Two hot plates press a pair of 100 mm wafers together in vacuum, one from each side. One design serves both places. Angles run anticlockwise, seen from the face toward the wafers; heights run from the back.

- Element: 1 kW, 3 mm square. Its cold end leaves the back over the rim toward 270°, 61.5 mm left of the axis.
- Mounting: the back stands on ceramic posts. Three M4 screws at radius 68 mm, 0/120/240°, go through to a cooler that stays cold. Their heads may not reach the face.
- Thermocouple: 3 mm, entering the rim at 60°, 8 mm up, with its tip within the wafer's circle.
- A 5 mm pin or sensor passes the axis.
- Three clips, 8 mm wide, are held on the rim by M3 screws at 30/150/270°, 7 mm up. They pass a quartz plate of 148.6 mm.
- 15 °C a minute; 550 °C at most; 4.4 kN.
- 50 a year.

The plate must heat evenly and grow freely. It is 150 mm across, 25 mm more than the wafer all round, which puts the screws outside the wafer.

The element is brazed into a 3 mm deep spiral groove with a pitch of 10 mm. At 14 mm thickness, 11 mm of steel evens out the heat above it. The plate weighs about 1.9 kg, so 15 °C a minute takes 1.9 × 500 × 0.25 = 240 W and leaves most of the 1 kW for the rest.

At 550 °C the screw circle grows by 68 × 18.4 × 10⁻⁶ × 530 = 0.66 mm, while the cooler doesn't. So the holes are 5 mm wide and sit 0.25 mm inward, which allows 0.75 mm. Counterbores sink the heads 3 mm.

Flats 0.5 mm deep seat the clips and keep them 0.2 mm off the quartz. A set screw from the back holds the thermocouple.

304 stands 550 °C and can be brazed. The disc is turned and grooved, and its face is ground last, because brazing warps it.

The part in CadQuery (millimetres):

```python
"""Heater plate."""

from math import cos, radians, sin
import cadquery as cq


def polar(radius, *angles):
    return [(radius * cos(radians(a)), radius * sin(radians(a))) for a in angles]


def bolt_circle(radius, count, start=0):
    return polar(radius, *(start + 360 * k / count for k in range(count)))


def around(radius, z, angle):
    """A workplane on an upright cylinder, with z pointing outward and x down."""
    a = radians(angle)
    origin = (radius * cos(a), radius * sin(a), z)
    return cq.Workplane(cq.Plane(origin, xDir=(0, 0, -1), normal=(cos(a), sin(a), 0)))


CAP_HEAD = {3: (5.5, 3, 2.5), 4: (7, 4, 3), 5: (8.5, 5, 4), 6: (10, 6, 5), 8: (13, 8, 6)}
PLATEN_D = 150
HEATER_T = 14
HEATER_SCREW_R, HEATER_SCREW_SINK = 68, 7
HEATER_HOLE_D, HEATER_HOLES = 5, bolt_circle(HEATER_SCREW_R - 0.25, 3)  # the screws are only snug, and the hot plate slides 0.66 outward under their heads
ELEMENT_D, ELEMENT_START, ELEMENT_PITCH, ELEMENT_HALF_TURNS = 3, 9, 10, 11
COLD_END, SHEATH_BEND = (-ELEMENT_START - (ELEMENT_HALF_TURNS - 0.5) * ELEMENT_PITCH / 2, -52), 6
PROBE_D, PROBE_ANGLE, PROBE_H, PROBE_IN, PROBE_SCREW_R = 3, 60, 8, 32, 68
PLATEN_HOLE = 6
CLIP_ANGLES = (30, 150, 270)
CLIP_FLAT = 0.5


def element_track(width):
    """A spiral of half circles, with a cold end that runs straight out over the rim."""
    half = width / 2
    start_x = ELEMENT_START - ELEMENT_PITCH / 4
    end_x, end_y = COLD_END[0], COLD_END[1] + SHEATH_BEND
    turns = []
    for k in range(ELEMENT_HALF_TURNS):
        radius, centre = ELEMENT_START + k * ELEMENT_PITCH / 2, (k % 2 - 0.5) * ELEMENT_PITCH / 2
        turns.append((radius, centre, -1 if k % 2 else 1))

    # Out along the outer wall
    track = cq.Workplane("XY").moveTo(start_x + half, 0)
    for radius, centre, side in turns:
        r = side * (radius + half)
        track = track.threePointArc((centre, r), (centre - r, 0))
    track = track.lineTo(end_x - half, end_y).lineTo(end_x + half, end_y).lineTo(end_x + half, 0)

    # Back along the inner wall, and round the start
    for radius, centre, side in reversed(turns):
        r = side * (radius - half)
        track = track.threePointArc((centre, r), (centre + r, 0))
    return track.threePointArc((start_x, -half), (start_x + half, 0)).close()


# The element is brazed into the back, z = 0; the face is ground
plate = (
    cq.Workplane("XY")
    .circle(PLATEN_D / 2)
    .circle(PLATEN_HOLE / 2)
    .extrude(HEATER_T)
    .cut(element_track(ELEMENT_D + 0.1).extrude(ELEMENT_D))
)
plate = (
    plate.copyWorkplane(cq.Workplane("XY", origin=(0, 0, HEATER_T)))
    .pushPoints(HEATER_HOLES)
    .cboreHole(HEATER_HOLE_D, CAP_HEAD[4][0] + 1, HEATER_SCREW_SINK)
)

for angle in CLIP_ANGLES:
    clip = around(PLATEN_D / 2 - CLIP_FLAT, HEATER_T / 2, angle)
    plate = plate.cut(clip.rect(2 * HEATER_T, 30).extrude(2))
    plate = plate.cut(clip.circle(3 / 2).extrude(-8))

probe = around(PLATEN_D / 2 + 1, PROBE_H, PROBE_ANGLE).circle((PROBE_D + 0.1) / 2).extrude(-PROBE_IN - 1)
probe_screw = cq.Workplane("XY").pushPoints(polar(PROBE_SCREW_R, PROBE_ANGLE)).circle(3 / 2).extrude(PROBE_H)
plate = plate.cut(probe).cut(probe_screw)

result = plate
```
